A drone stands on two skids, each held by a single leg. This part joins leg to skid.

The datum is the skid's axis.
- Skid: a 16 mm round tube that passes straight through.
- Leg: a 25 mm round tube with a 23 mm bore, square to the skid. Its end is 10 mm from the skid's axis. The leg leans 15° from vertical.
- Ground: 13 mm below the skid's axis. Rubber feet on the skid's ends must touch first.
- Load: 131 N up from the skid in a hard landing.
- Both tubes are carbon and must not be drilled.
- Wet grass, grit and sun.
- 400 pieces a year, all alike for left and right.

Undrilled tubes call for sockets and adhesive. I mould the joint in PA6-GF30: the shape is awkward to machine, and one tool serves both sides.

The leg's cup is 30 mm across and reaches 36 mm above the skid's axis, which gives 26 mm of bonded length. A ledge inside stops the tube at 10 mm. The socket is 25.2 mm at the ledge and widens to 25.7 mm at its mouth, so that its core can draw. This leaves 0.2 mm on the diameter for glue at the ledge, 0.7 mm at the mouth, and a wall of at least 2.1 mm.

Round the skid the heel has a 10.5 mm radius. It stays 2.5 mm off the ground at the leg's 15° lean, so the feet land first. The skid's hole is 16.2 mm in the middle and widens slightly to both ends, so that two cores can draw. A third core forms the leg's socket and hollows the space down to the skid, which keeps the walls even.

The model, in CadQuery:

```python
"""Tee. A cup on the leg's foot, z along the leg; the skid passes through its round heel along x."""

import math
import cadquery as cq

GLUE_GAP = 0.2
ARM_D = 25
SKID_D = 16
LEG_FROM = 10
TEE_D, TEE_HEEL, TEE_TOP, TEE_BORE, TEE_DRAFT = 30, 10.5, 36, 23, 0.15  # the heel is round about the skid, 2.5 clear of the floor


def polar(radius, angle, side=0):
    """A point at that radius and bearing, moved sideways to the left."""
    c, s = math.cos(math.radians(angle)), math.sin(math.radians(angle))
    return radius * c - side * s, radius * s + side * c


def tee_side(heel, half):
    """The tee seen along the skid: round about it, then widening to the leg's socket."""
    touch = polar(heel, math.degrees(math.atan2(LEG_FROM, half) - math.acos(heel / math.hypot(half, LEG_FROM))))
    return (
        cq.Workplane("YZ")
        .moveTo(-touch[0], touch[1])
        .threePointArc((0, -heel), touch)
        .lineTo(half, LEG_FROM)
        .lineTo(half, 2 * TEE_TOP)
        .lineTo(-half, 2 * TEE_TOP)
        .lineTo(-half, LEG_FROM)
        .close()
        .extrude(TEE_D, both=True)
    )


def tee_room():
    """The leg's socket, and the hollow from there down to the skid."""
    socket = (ARM_D + GLUE_GAP) / 2
    return (
        cq.Workplane("XZ")
        .polyline([(0, 0), (TEE_BORE / 2 - 0.2, 0), (TEE_BORE / 2, LEG_FROM), (socket, LEG_FROM), (socket + 0.25, TEE_TOP), (0, TEE_TOP)])
        .close()
        .revolve(360, (0, 0, 0), (0, 1, 0))
        .intersect(tee_side(SKID_D / 2 - 0.5, socket + 0.5))
    )


def skid_room():
    """The skid's hole, along x; it widens to its mouths."""
    middle = (SKID_D + GLUE_GAP) / 2
    mouth = middle + 2 * TEE_DRAFT
    return (
        cq.Workplane("XY")
        .polyline([(-TEE_D, 0), (-TEE_D, mouth), (0, middle), (TEE_D, mouth), (TEE_D, 0)])
        .close()
        .revolve(360, (0, 0, 0), (1, 0, 0))
    )


tee = (
    cq.Workplane("XY", origin=(0, 0, TEE_TOP))
    .circle(TEE_D / 2)
    .extrude(-(TEE_TOP + TEE_D))
    .intersect(tee_side(TEE_HEEL, TEE_D / 2 + 0.5))
    .cut(tee_room())
    .cut(skid_room())
)

result = tee
```
